A boat's propeller shaft, 3.95 mm in diameter, turns at 1,000 rpm either way in a grease-filled tube, and needs a bearing at the tube's inboard end that also keeps the grease in and the water out. The tube is 12 mm outside, with a thin wall and a seat 9.5 mm in diameter and 8.5 mm deep in its end. A standard lip seal, 4 x 8 x 2 mm, has to be housed outside the greased length. A 12 mm collar on the shaft runs against this piece with 0.1 mm of play and brings up to 5 N of thrust when the boat backs. There are two shafts in a boat, so 20 are needed a year.

Bearing, thrust face and seal housing all have to share one axis, so they are one turned piece. Phosphor bronze runs well on a stainless shaft and doesn't mind water.

The shank is 9.47 mm in diameter and 8 mm long. Its 0.03 mm of clearance is filled with retaining compound, which seals the joint and doesn't stretch the thin tube as a press fit would. Shank and 4 mm bore are cut in one chucking, so the shaft runs true to the tube.

The head is 12 mm across, like the tube, and 3.5 mm long. Its recess is 8 mm in diameter and 2.2 mm deep, so the seal sits 0.2 mm below the face and the collar can't rub on it. The ring left round the recess takes the thrust: 5 N on about 55 mm² is 0.1 MPa. A 0.3 mm chamfer leads the seal in.

The model, in FreeCAD:

```python
"""Seal bush. The inboard bush. Its head holds the lip seal outside the greased length, and takes the collar's thrust going astern."""

import FreeCAD as App
import Part
from FreeCAD import Vector

TUBE_D = 12
SEAT_D = 9.5
LIP_SEAL_D = 8
LIP_SEAT_L = 2.2
SEAL_HEAD = 3.5
BUSH_L = 8
BUSH_D = SEAT_D - 0.03  # bonded with retaining compound, which seals the seat and leaves the thin brass tube unstressed
SHAFT_D = 4


def turned(*profile):
    """A half section of (diameter, z) points, revolved about z."""
    points = [Vector(d / 2, 0, z) for d, z in profile]
    section = Part.Face(Part.makePolygon(points + points[:1]))
    return section.revolve(Vector(0, 0, 0), Vector(0, 0, 1), 360)


floor = LIP_SEAT_L - SEAL_HEAD
bush = turned((SHAFT_D, BUSH_L), (SHAFT_D, floor), (LIP_SEAL_D, floor), (LIP_SEAL_D, -SEAL_HEAD), (TUBE_D, -SEAL_HEAD), (TUBE_D, 0),
              (BUSH_D, 0), (BUSH_D, BUSH_L))
circles = [e for e in bush.Edges if isinstance(e.Curve, Part.Circle)]
rims = [e for e in circles
        if abs(e.Curve.Center.z - BUSH_L) < 1e-4
        or (abs(e.Curve.Center.z + SEAL_HEAD) < 1e-4 and abs(e.Curve.Radius - LIP_SEAL_D / 2) < 1e-4)]
bush = bush.makeChamfer(0.3, rims)

result = bush
Part.show(result)
```
